Between a drone's two body plates, 30 mm apart, the tail end needs a wall that holds the battery inlet and two aerial sockets and lets cooling air out. From the body's centre, the plates end at x = 123.5 and, on both diagonals, 119 mm out, where arm blocks 39 mm wide stand. Hexagon standoffs, 5 mm across flats, rise at (117, ±42), and M3 screws come up through the floor at (115.5, ±19). At mid-height on the centreline sits an XT90 socket: its body is 24 by 12 mm, bevelled on the minus side at +y, its screws are at ±16.5 mm, and a flange of 43 by 15 mm lies behind the wall. The aerial sockets have 6.35 mm threads and point along the diagonals, 37 mm to the tail side of them. The wall takes the push and pull of a battery plug by hand; 100 are built yearly.

One hundred walls can't repay a mould, and this one has holes in four directions, so it is printed in PA12 powder. It is 2.5 mm thick and 29.7 mm high, so the plates close on their standoffs and not on the wall. It stops 0.5 mm short of each arm block.

Lugs with 6.4 mm holes drop over the standoffs and take the plug's push. Ribs 6 mm deep stiffen the upper and lower edges between them. Two bosses hold threaded inserts for the floor screws; at 6 mm high they pass 1.5 mm under the inlet's flange. The inlet's cut-out has 0.3 mm of play all round and copies the bevel, so the socket can't go in with its poles reversed. Four upright slots, 3 by 18 mm, stand outside the flange and let the air out.

CAD program (FreeCAD, mm):

```python
"""Tail wall."""

import math
import FreeCAD as App
import Part
from FreeCAD import Vector

GAP = 30  # between the two body plates
BODY_X, WAIST_Y, LOBE_R, LOBE_W = 123.5, 63, 119, 39
CORNER_POST = (117, 42)
M3_HOLE = 3.4
INSERT_D = 4
INSERT_BOSS = (9, 6)
CAP_R = 135.5
LEAD_IN = 0.5
WALL_T, WALL_INSET, WALL_PLAY, WING_R = 2.5, 2, 0.3, 88
WALL_RIB = 6  # along the upper and lower edge, from standoff to standoff
LUG_HOLE, LUG_D, PANEL_PLAY = 6.4, 10, 0.3
END_WALL_SCREW = (115.5, 19)
VENT, VENT_Y = (3, 18), (26, 32)
AERIAL_Y = 37
SMA_HOLE = 6.7
XT90 = (24, 12)
XT90_SCREW_Y = 16.5
XT90_KEY = 3
ROOT2 = math.sqrt(2)


def four(x, y):
    return [(x, y), (-x, y), (-x, -y), (x, -y)]


def polar(r, angle, across=0):
    a = math.radians(angle)
    return r * math.cos(a) - across * math.sin(a), r * math.sin(a) + across * math.cos(a)


WALL_X = BODY_X - WALL_INSET
WALL_R = LOBE_R - WALL_INSET
WALL_H = GAP - WALL_PLAY
# The outer face of the wall: x along y, y along z, normal +x
PANEL = App.Placement(Vector(WALL_X, 0, 0), App.Rotation(Vector(1, 1, 1), 120))


def polygon(points):
    corners = [Vector(x, y, 0) for x, y in points]
    return Part.Face(Part.makePolygon(corners + corners[:1]))


def slot(start, end, width):
    """A slot between the centres of its two end arcs."""
    a, b = Vector(*start, 0), Vector(*end, 0)
    tip = (b - a).normalize() * (width / 2)
    side = Vector(-tip.y, tip.x, 0)
    return Part.Face(Part.Wire([
        Part.LineSegment(a - side, b - side).toShape(),
        Part.Arc(b - side, b + tip, b + side).toShape(),
        Part.LineSegment(b + side, a + side).toShape(),
        Part.Arc(a + side, a - tip, a - side).toShape(),
    ]))


def body_outline(inset=0):
    """An octagon with a notch in its +y side and one in its -y side, which leaves a lobe for each arm."""
    x, y, r, t = BODY_X - inset, WAIST_Y - inset, LOBE_R - inset, LOBE_W / 2 - inset
    quarter = [(x, r * ROOT2 - x), polar(r, 45, t), (y - t * ROOT2, y)]
    half = quarter + [(-u, v) for u, v in reversed(quarter)]
    return polygon(half + [(-u, -v) for u, v in half])


def wall_blank(keep, lugs, rib_at, rib, bosses):
    """The part of the body's rim that lies in the polygon keep, with a lug round each standoff, a rib along both edges and a boss for each screw."""
    up = Vector(0, 0, WALL_H)
    body = body_outline(WALL_INSET).extrude(up)
    wall = body.cut(body_outline(WALL_INSET + WALL_T).extrude(up))
    wall = wall.multiFuse([slot(post, root, LUG_D).extrude(up) for post, root in lugs])
    wall = wall.common(body).common(polygon(keep).extrude(up)).removeSplitter()

    corner = Vector(rib_at[0] - rib[0] / 2, rib_at[1] - rib[1] / 2, 0)
    wall = wall.multiFuse([
        Part.makeBox(*rib, WALL_T, corner + Vector(0, 0, z)) for z in (0, WALL_H - WALL_T)
    ])
    for post, root in lugs:
        wall = wall.cut(Part.makeCylinder(LUG_HOLE / 2, WALL_H, Vector(*post, 0)))
    for boss in bosses:
        wall = wall.fuse(Part.makeCylinder(INSERT_BOSS[0] / 2, INSERT_BOSS[1], Vector(*boss, 0)))
        wall = wall.cut(Part.makeCylinder(INSERT_D / 2, INSERT_BOSS[1], Vector(*boss, 0)))
    return wall.removeSplitter()


def end_wall_blank():
    """Closes the +x end from one arm block to the other."""
    clear = LOBE_W / 2 + LEAD_IN
    keep = [polar(WING_R, -45, clear), polar(CAP_R, -45, clear), (2 * BODY_X, 0), polar(CAP_R, 45, -clear), polar(WING_R, 45, -clear)]
    x, y = CORNER_POST
    rib = (WALL_X - WALL_T - WALL_RIB / 2, 0), (WALL_RIB, 2 * y)
    wall = wall_blank(keep, [((x, s * y), (x + 6, s * (y + 2.5))) for s in (1, -1)], *rib, four(*END_WALL_SCREW)[::3])
    reach = (VENT[1] - VENT[0]) / 2
    for v in VENT_Y:
        for s in (1, -1):
            vent = slot((s * v, GAP / 2 - reach), (s * v, GAP / 2 + reach), VENT[0])
            wall = wall.cut(vent.extrude(Vector(0, 0, -WALL_T)).transformed(PANEL.toMatrix()))
    return wall


def xt90_outline(play=0):
    """The body of an XT90, with its minus side at +x."""
    x, y = XT90[0] / 2 + play, XT90[1] / 2 + play
    r = 1
    m = r * (1 - 1 / ROOT2)
    keyed = Part.makePolygon([
        Vector(-x + r, -y, 0),
        Vector(x - XT90_KEY, -y, 0),
        Vector(x, -y + XT90_KEY, 0),
        Vector(x, y - XT90_KEY, 0),
        Vector(x - XT90_KEY, y, 0),
        Vector(-x + r, y, 0),
    ])
    return Part.Face(Part.Wire(keyed.Edges + [
        Part.Arc(Vector(-x + r, y, 0), Vector(-x + m, y - m, 0), Vector(-x, y - r, 0)).toShape(),
        Part.LineSegment(Vector(-x, y - r, 0), Vector(-x, -y + r, 0)).toShape(),
        Part.Arc(Vector(-x, -y + r, 0), Vector(-x + m, -y + m, 0), Vector(-x + r, -y, 0)).toShape(),
    ]))


cut_out = xt90_outline(PANEL_PLAY)  # takes the inlet one way round only
wall = end_wall_blank()
openings = [cut_out.translated(Vector(0, GAP / 2, 0)).extrude(Vector(0, 0, -WALL_T))]
for s in (1, -1):
    openings.append(Part.makeCylinder(M3_HOLE / 2, WALL_T, Vector(s * XT90_SCREW_Y, GAP / 2, -WALL_T)))
for opening in openings:
    wall = wall.cut(opening.transformed(PANEL.toMatrix()))
for s in (1, -1):
    start = Vector(*polar(WALL_R - 1.5 * WALL_T, 45 * s, -s * AERIAL_Y), GAP / 2)
    wall = wall.cut(Part.makeCylinder(SMA_HOLE / 2, 3 * WALL_T, start, Vector(*polar(1, 45 * s), 0)))

result = wall.removeSplitter()
Part.show(result)
```
